A 4 mm stainless stem moves 2 mm up and down through the packing of our silicone valve, at every dot. The packing keeps glue at up to 8 bar from climbing into the air side.

Two O-rings, 4 x 1.8 mm, do the sealing. Your part goes below, between and above them: three alike in each valve, 1,200 a year. They sit in a 7 mm bore with a flat floor. A gland nut closes the bore 8.7 mm above this floor and can be screwed in 1 mm more when the packing wears. Each O-ring needs about 2.1 mm of length. The holes in floor and nut are 4.2 mm, so nothing else guides the stem here. No scoring of the stem, and nothing that silicone sticks to.

The ring has to support the O-rings and steady a moving stem without marking it. PTFE slides on steel without grease, and cured silicone peels off it.

It is a plain washer, 4.1 mm bore, 6.9 mm outside and 1.5 mm thick. That leaves 0.05 mm all round at stem and bore: free to slide, yet too narrow for an O-ring to be pressed into at 8 bar. Three rings take 4.5 mm and the O-rings 4.2 mm, which fills the 8.7 mm.

Glue pressure pushes on the packing with 0.8 × 26 mm² = 21 N, about 0.9 MPa on the ring. PTFE creeps slowly under load, and the nut's last millimetre can take that up.

Both faces are alike, so it can't go in the wrong way round. It is drilled, reamed, turned and parted from rod in one chucking.

The part in FreeCAD (millimetres):

```python
"""Packing ring."""

import FreeCAD as App
import Part
from FreeCAD import Vector

PACKING_D = 7
STEM_D = 4
RING_T = 1.5

ring = Part.makeCylinder((PACKING_D - 0.1) / 2, RING_T)
bore = Part.makeCylinder((STEM_D + 0.1) / 2, RING_T)

result = ring.cut(bore)
Part.show(result)
```
